- Holds the screw drive inside a prosthetic thumb, and is the thumb's lever about its base pin.
- Datum: screw axis at the gear plate's face; y toward the motor, z toward the base pin (mm).
- Motor: 10 diameter, 36 long, axis at y 9.8; a 1.8 lead leaves its back at z 34. It goes in from the plate's end.
- Bronze plunger nut, 6.3 diameter, slides on the screw axis; a 1.5 pin across its flat, at y -3.3, z 21.7, stops it turning.
- Thrust bearing 9 x 4 on the screw, against the plate.
- Plate: 2 mm dowels at (±5.5, -3.2), M2 screws at (±5.1, 3.9).
- Base pin 2.5, at y 9.8, z 40, held here; the hub on it is 7.2 wide.
- Outer sleeve: 15.9 wide inside, M1.6 side screws at y 3.9, z 7.9. A link passes beside the motor, beyond x -6.3.
- Loads: 170 N along the screw at stall, up to 600 N in a knock, where the thumb's drive link parts.
- Make 500 yearly.

The nut must slide true to a screw that the gear plate locates, so the nut's bore, bearing seat, motor bore and dowel holes are all cut from the plate's end. I mill it from 6061-T6 and hard anodise it, because the bronze nut rubs on the 6.4 mm bore all day. The dowel holes, the cross holes for the pins and the threads are plugged meanwhile: the coat would close the 2.03 mm dowel holes to 2.005 mm, and the dowels measure up to 2.008 mm.

Seat and motor bore have radii of 4.55 and 5.05 mm on centres 9.8 mm apart. That would leave a 0.2 mm skin, which would tear in machining, so I open a 3.8 mm wide window between them.

The body is 12.4 mm wide, which leaves the link its passage. Only the first 11 mm widen, to 15.7 mm, to meet the sleeve and hold its side screws.

Beyond the motor the body runs out into two ears, 2.5 mm thick at the base pin and 7.4 mm apart, which gives the hub 0.1 mm a side. A 2.4 mm slit down the back lets the motor's lead travel in with it.

The model, in CadQuery:

```python
"""Thumb housing. Open toward the gear plate, with the bearing's seat in its head, and drawn out along the motor into two ears for the base pin."""

import math
import cadquery as cq

PIVOT_D = 2.5
RUN = 0.03
PRESS = 0.02
LEAD_IN = 0.3
THUMB_DRIVE_Z = 40
MODULE = 0.4
PINION_TEETH = 13
WHEEL_TEETH = 36
CENTRES = MODULE * (PINION_TEETH + WHEEL_TEETH) / 2
MOTOR_L = 36
LEAD_SLIT = 2.4
THUMB_BEARING = (4, 9, 4)
SEAT_PLAY = 0.1
END_PLAY = 0.2                                        # set by shoulders alone; 0.05 to 0.35 at the ends of their tolerances
HEAD_BACK = 6
PLATE_SCREW = (5.1, 3.9)
PLATE_DOWEL = (2, 5, 6.4)
SEAT_WINDOW = 3.8
SEAT_DEPTH = THUMB_BEARING[2] + 2 * END_PLAY
NUT_BORE = 6.4
GUIDE_Y = -3.3
GUIDE_Z = 21.7
GUIDE_D = 1.5
HOUSING_L, HOUSING_HALF, HOUSING_NOSE, HOUSING_CORNER, MOTOR_BORE = 24.1, 6.2, 4.8, 2, 10.1
WAIST_THREAD = 5.3
SLEEVE_R = 9.1
SLEEVE_RIDGE = 4
SLEEVE_CORNER = (2.6, 1, 6.5)
SLEEVE_SCREW = (3.9, 7.9)
SLEEVE_SEAT = 7.85
HEAD_L = 11
THUMB_EAR_R = 2.8
THUMB_FORK = 3.7
THUMB_FORK_Z = 32
THUMB_STEP_Y = 5.6
PITCH = {1.6: 0.35, 2: 0.4, 2.5: 0.45, 3: 0.5, 4: 0.7, 5: 0.8}


def polar(r, angle, about=(0, 0)):
    return about[0] + r * math.cos(math.radians(angle)), about[1] + r * math.sin(math.radians(angle))


def bearing(a, b):
    return math.degrees(math.atan2(b[1] - a[1], b[0] - a[0]))


def belt(plane, *discs):
    """A wire drawn tight round discs (x, y, radius), anticlockwise; a negative radius is a hollow."""
    ways = [bearing(a, b) + math.degrees(math.asin((a[2] - b[2]) / math.dist(a[:2], b[:2]))) for a, b in zip(discs, discs[1:] + discs[:1])]
    runs = []
    for (x, y, r), come, go in zip(discs, ways[-1:] + ways[:-1], ways):
        sweep = (go - come) % 360 - (360 if r < 0 else 0)
        runs.append([polar(r, come - 90 + sweep * k / 2, (x, y)) for k in range(3)] if r else [(x, y)])
    wire = cq.Workplane(plane).moveTo(*runs[0][0])
    for i, run in enumerate(runs):
        if i:
            wire = wire.lineTo(*run[0])
        if len(run) == 3:
            wire = wire.threePointArc(run[1], run[2])
    return wire.close()


def cross_hole(at, d):
    """Right through, along x."""
    return cq.Workplane("YZ").center(*at).circle(d / 2).extrude(20, both=True)


def tapped(d, depth):
    """A blind thread up from the origin, drilled two pitches deeper."""
    r, floor = (d - PITCH[d]) / 2, depth + 2 * PITCH[d]
    return (
        cq.Workplane("XZ")
        .polyline([(0, 0), (d / 2, 0), (d / 2, depth), (r, depth), (r, floor), (0, floor + 0.6 * r)])
        .close()
        .revolve(360, (0, 0, 0), (0, 1, 0))
    )


PLATE_SCREWS = [(side * PLATE_SCREW[0], PLATE_SCREW[1]) for side in (-1, 1)]
PLATE_DOWELS = [polar(PLATE_DOWEL[2], angle) for angle in (210, 330)]


def housing_plan():
    x, r = HOUSING_HALF - HOUSING_CORNER, HOUSING_CORNER
    return belt("XY", (0, 0, HOUSING_NOSE), (x, 0.2, r), (0, CENTRES, HOUSING_HALF), (-x, 0.2, r))


def thumb_head():
    """The housing's head fills the front of the sleeve, which is screwed to its sides."""
    front = cq.Workplane("XY").box(2 * SLEEVE_R, HEAD_BACK + 20, HEAD_L, centered=(True, False, False)).translate((0, -20, 0))
    return sleeve_plan(SLEEVE_R - SLEEVE_SEAT).extrude(HEAD_L).translate((0, CENTRES, 0)).intersect(front)


def thumb_housing_side():
    back = CENTRES + HOUSING_HALF + 1
    return belt("YZ", (-6, 0, 0), (back, 0, 0), (back, THUMB_FORK_Z - 2, 0), (CENTRES, THUMB_DRIVE_Z, THUMB_EAR_R), (2, MOTOR_L + 1.5, -5), (THUMB_STEP_Y, THUMB_FORK_Z - 2, 0), (THUMB_STEP_Y, HOUSING_L, 0), (-6, HOUSING_L, 0))


def seat_window():
    """Opens the bearing's seat to the motor's bore, where the two nearly meet."""
    return cq.Workplane("XY").center(0, CENTRES / 2).slot2D(CENTRES + SEAT_WINDOW, SEAT_WINDOW, 90)


def sleeve_plan(inset=0):
    """Flat sides, and two facets that meet in a ridge before the wheel."""
    x, y, r = SLEEVE_CORNER
    front = [(*polar((SLEEVE_R - edge) / math.cos(math.radians(30)), angle, (0, -CENTRES)), edge - inset) for angle, edge in ((210, r), (270, SLEEVE_RIDGE), (330, r))]
    return belt("XY", *front, (x, y, r - inset), (-x, y, r - inset))


seat, bore, (dowel, dowel_l, _) = (THUMB_BEARING[1] + SEAT_PLAY) / 2, NUT_BORE / 2, PLATE_DOWEL
pin_d = PIVOT_D - PRESS

fork = cq.Workplane("XY").box(2 * THUMB_FORK, 20, 50 - THUMB_FORK_Z, centered=(True, False, False)).translate((0, 0, THUMB_FORK_Z))
motor = cq.Workplane("XY").center(0, CENTRES).circle(MOTOR_BORE / 2).extrude(MOTOR_L + 0.3)
lead_slit = cq.Workplane("XY").box(LEAD_SLIT, 20 - CENTRES, THUMB_FORK_Z, centered=(True, False, False)).translate((0, CENTRES, 0))
bearing_seat = (
    cq.Workplane("XZ")
    .polyline([(0, 0), (seat + 0.2, 0), (seat, 0.2), (seat, SEAT_DEPTH), (bore, SEAT_DEPTH), (bore, HOUSING_L), (0, HOUSING_L)])
    .close()
    .revolve(360, (0, 0, 0), (0, 1, 0))
)
pin_lead_in = cq.Solid.makeCone(
    pin_d / 2 + LEAD_IN, pin_d / 2, LEAD_IN, cq.Vector(HOUSING_HALF, CENTRES, THUMB_DRIVE_Z), cq.Vector(-1, 0, 0)
)

part = (
    housing_plan().extrude(THUMB_DRIVE_Z + THUMB_EAR_R)
    .intersect(thumb_housing_side().extrude(10, both=True))
    .union(thumb_head())
    .cut(fork)
    .cut(motor)
    .cut(lead_slit)
    .cut(bearing_seat)
    .cut(seat_window().extrude(SEAT_DEPTH))
    .cut(cross_hole((GUIDE_Y, GUIDE_Z), GUIDE_D))
    .cut(cross_hole((CENTRES, THUMB_DRIVE_Z), pin_d))
    .cut(cq.Workplane(obj=pin_lead_in))
)
for x, y in PLATE_SCREWS:
    part = part.cut(tapped(2, WAIST_THREAD).translate((x, y, 0)))
for d, depth in ((dowel + RUN, dowel_l), (dowel - 0.2, HEAD_L)):
    part = part.cut(cq.Workplane("XY").pushPoints(PLATE_DOWELS).circle(d / 2).extrude(depth))
for side in (-1, 1):
    screw = tapped(1.6, 4).rotate((0, 0, 0), (0, 1, 0), -90 * side)
    part = part.cut(screw.translate((side * SLEEVE_SEAT, *SLEEVE_SCREW)))

result = part
```
